Just ahead of the handle sockets, a chair cart's frame has a second cross member. It braces the sockets, stops the chairs' feet and carries the rear end of a sliding beam.

Requirements, from this part's upright back face and the cart's centreline:
- Sockets of 36 mm diameter touch the back face, axes 202 mm either side, and are welded to it.
- Side rails are angles 30 x 30 x 3 mm, ledges inward and at the bottom, 500 mm over their outer faces.
- The rear cross member's ledge comes from behind, from 0 to 4 mm above the rails' underside. It ends 0.5 mm ahead of the back face and is stitch-welded to this part.
- The beam rests level with the top of the rails' ledges. Its M6 bolt has a 6.4 mm square neck and moves across the cart 26 mm ahead of the back face, from 52 to 122 and from 136 to 206 mm to one side of centre.
- The bolt's wing nut needs 20 mm of finger room.
- Top at most 35 mm above the rails' underside, below the handle's screws.

Loads: up to 184 N from the beam's end, and a share of 72 N m from each socket. 2,000 a year.

An angle of 4 mm S235, laser-cut and bent, puts a wall against the sockets and a ledge under the beam. The thickness is for the handle's moment. The ledge's top must lie level with the rails' 3 mm ledges, so its underside hangs 1 mm below theirs.

The wall is 27 mm high overall. It leaves 22 mm from its front face to the bolt's line, enough for fingers, and stands 23 mm above the ledge to stop the chairs' feet.

The ledge is 36 mm deep, which leaves a 6.4 mm strip outside the slots. One slot for the whole travel would be 164 mm long and, with the strip's ends taken as free to turn, stress it to 184 × 164 / 4 / 17 = 444 MPa. Two 80 mm slots with a 4 mm bridge bring it to 216, under the 235 at which S235 yields.

Ledge and wall are notched at the ends to fit round the rails. The bend's outer radius of 8 mm just clears the rear member's ledge.

CAD program (FreeCAD, mm):

```python
"""Inner member."""

import math

import FreeCAD as App
import Part
from FreeCAD import Vector

WIDTH = 500
RAIL = 30  # both legs of the stock angle; its root and toe radii are not drawn
T = 3  # rails, front member and beam
REAR_T = 4  # rear and inner members, which take the handle's moment
ROOT_CLIP = 5  # the walls' corners clear the rails' root radius, and the weld fills the gap
SPAN = WIDTH - 2 * T  # between the rails' uprights
CLEAR_SPAN = WIDTH - 2 * RAIL  # between the rails' ledges
INNER_LEDGE, INNER_TOP = 36, 26
SLOT_L, SLOT_W, SLOT_X = 80, 7.2, (87, 171)  # a bridge of one thickness parts the bolt's ranges by 14 mm; the beam's second holes, 15 mm from its first, cover that
FINGER_ROOM = 22  # from a wing nut's axis to the walls beside it
INNER_SLOT = REAR_T + FINGER_ROOM  # from the back of the inner member
INNER_H = INNER_TOP - T + REAR_T
INNER_SLOTS = [(-x, INNER_SLOT) for x in SLOT_X]


def bent_section(t, length, ledge, height):
    """Sheet bent along x: a ledge toward +y and a wall."""

    def point(y, z):
        return Vector(-length / 2, y, z)

    inner = 2 * t - t * math.sqrt(0.5)
    outer = 2 * t - 2 * t * math.sqrt(0.5)
    edges = [
        Part.makePolygon([point(2 * t, 0), point(ledge, 0), point(ledge, t), point(2 * t, t)]),
        Part.Arc(point(2 * t, t), point(inner, inner), point(t, 2 * t)).toShape(),
        Part.makePolygon([point(t, 2 * t), point(t, height), point(0, height), point(0, 2 * t)]),
        Part.Arc(point(0, 2 * t), point(outer, outer), point(2 * t, 0)).toShape(),
    ]
    return Part.Face(Part.Wire([e for shape in edges for e in shape.Edges])).extrude(Vector(length, 0, 0))


def slot(x, y, length, width, depth):
    """Slot along x, centred on x and y, from z = 0 up."""
    r = width / 2
    a = length / 2 - r
    edges = [
        Part.LineSegment(Vector(x - a, y - r, 0), Vector(x + a, y - r, 0)).toShape(),
        Part.Arc(Vector(x + a, y - r, 0), Vector(x + a + r, y, 0), Vector(x + a, y + r, 0)).toShape(),
        Part.LineSegment(Vector(x + a, y + r, 0), Vector(x - a, y + r, 0)).toShape(),
        Part.Arc(Vector(x - a, y + r, 0), Vector(x - a - r, y, 0), Vector(x - a, y - r, 0)).toShape(),
    ]
    return Part.Face(Part.Wire(edges)).extrude(Vector(0, 0, depth))


t = REAR_T
ledge = INNER_LEDGE
height = INNER_H
slots = INNER_SLOTS
foot = REAR_T

heel, tab = 2 * t, RAIL - T - t

notches, tabs, reliefs, clips = [], [], [], []
for side in (-1, 1):
    notches.append(Part.makeBox(2 * RAIL, 2 * ledge, heel, Vector(side * WIDTH / 2 - RAIL, -ledge, 0)))
    tabs.append(Part.makeBox(tab, t, heel - foot, Vector(side * (SPAN - tab) / 2 - tab / 2, 0, foot)))
    reliefs.append(Part.makeCylinder(t / 2, t, Vector(side * (CLEAR_SPAN + t) / 2, 0, heel), Vector(0, 1, 0)))
    x = side * SPAN / 2
    diamond = Part.makePolygon([
        Vector(x + ROOT_CLIP, 0, foot),
        Vector(x, 0, foot + ROOT_CLIP),
        Vector(x - ROOT_CLIP, 0, foot),
        Vector(x, 0, foot - ROOT_CLIP),
        Vector(x + ROOT_CLIP, 0, foot),
    ])
    clips.append(Part.Face(diamond).extrude(Vector(0, t, 0)))
slot_cuts = [slot(x, y, SLOT_L, SLOT_W, t) for x, y in slots]

result = bent_section(t, SPAN, ledge, height)
for notch in notches:
    result = result.cut(notch)
result = result.multiFuse(tabs).removeSplitter()
for tool in reliefs + clips + slot_cuts:
    result = result.cut(tool)
result = result.removeSplitter()

Part.show(result)
```
